- Common earthed positive bar for sixteen plug-in breakers in one row of a 48 V unit; 400 A.
- Datum: x from the centre line, y from the unit's front, z from the deck under the breakers.
- Breakers between x -216 and 216: each has a sprung jaw for a 4 mm edge, z 26 to 30, open at y 110 and 10.5 mm deep.
- Insulating spacers with M5 screws from above, tops at z 26: at y 118, x -194, -125, -102, -85, -60, 9, 32, 49; at y 126, x 95 and 197.
- Supply riser, 42 mm wide, lies on top: M8 bolts from above at x 97.5 and 118.5, y 152.
- Two 14 mm posts below, at x -131 and -115, y 152, take 375 A to another bar; long M6 bolts pass down through them.
- Cable lugs start at y 144 beside the posts, from x -94.
- 3,000 a year; 3.5 A/mm² at most in the run.

The jaws fix the thickness at 4 mm and the front edge at y 100, which puts 10 mm of bar into each breaker. One straight edge from x -215 to 215 serves all sixteen, so their widths don't matter to this part.

I make the run 40 mm deep. Copper of 160 mm² carries 400 A at 2.5 A/mm², and at 3.3 where a 10 mm hole pierces it. No screw, post or cable uses the five 10 mm holes, so they can be left out; the worst section is then at a 5.5 mm screw hole, with 2.9 A/mm².

Only two places need more depth: a 42 mm wide tab under the riser and a 34 mm tab over the two posts. Keeping the rest at y 140 clears the cable lugs. The riser's holes take pressed-in M8 nuts, since nobody can hold a nut below; the posts' holes are plain 6.6 mm because their bolts go on down.

The bar is flat, so it is laser-cut, drilled, brushed and tinned with no bending.

The model, in CadQuery:

```python
"""Return bar. Positive bus; its front edge enters the breakers' jaws. Its underside is drawn at z = 0, which is z 26 in the brief."""

import cadquery as cq

WIDE = 30
NARROW = 18.5
SLIM = 14
GAP = 7
USER_W = 3 * WIDE + 2 * NARROW
ROW_END = 216
USER_X = [SLIM - ROW_END, SLIM - ROW_END + USER_W + GAP]
CU, CU_R = 4, 2.5                           # thickness and corner radius
JAW_Y = 100
RETURN_END = 140
STACK_Y = 118
BATTERY_Y = 126
LUG_Y = 152
LOAD_STACKS, PRIORITY_STACKS, BATTERY_STACKS = (8, 77), (100, 117), (95, 197)
STACKS = [(x + s, STACK_Y) for x in USER_X for s in LOAD_STACKS + PRIORITY_STACKS] + [(x, BATTERY_Y) for x in BATTERY_STACKS]
RISER = {"plus": (108, 42), "minus": (168, 52)}     # middle, width
DROP_X = (-131, -115)                       # posts between the return bars
CLINCH = {3: (4.2, 6.3, 1.5), 4: (5.4, 7.9, 2), 5: (6.4, 8.7, 2), 6: (8.7, 11, 4), 8: (10.5, 12.7, 5.5)}   # hole, body, height
CLEAR = {3: 3.4, 4: 4.5, 5: 5.5, 6: 6.6, 8: 9}


def pad(x0, x1, y0, y1):
    return (
        cq.Workplane("XY")
        .center((x0 + x1) / 2, (y0 + y1) / 2)
        .rect(x1 - x0, y1 - y0)
        .extrude(CU)
    )


def pair(middle, width):
    return [middle - width / 4, middle + width / 4]


middle, width = RISER["plus"]

result = (
    pad(1 - ROW_END, ROW_END - 1, JAW_Y, RETURN_END)
    .union(pad(middle - width / 2, middle + width / 2, JAW_Y, LUG_Y + 13))
    .union(pad(DROP_X[0] - 9, DROP_X[1] + 9, JAW_Y, LUG_Y + 10))
    .edges("|Z")
    .fillet(CU_R)
    .faces(">Z")
    .workplane(origin=(0, 0, CU))
    .pushPoints(STACKS)
    .hole(CLEAR[5])
    .pushPoints([(x, LUG_Y) for x in DROP_X])
    .hole(CLEAR[6])
    .pushPoints([(x, LUG_Y) for x in pair(middle, width)])
    .hole(CLINCH[8][0])
    .pushPoints([(-43, STACK_Y)] + [(x, BATTERY_Y) for x in (72, 117, 148, 178)])
    .hole(10)
)
```
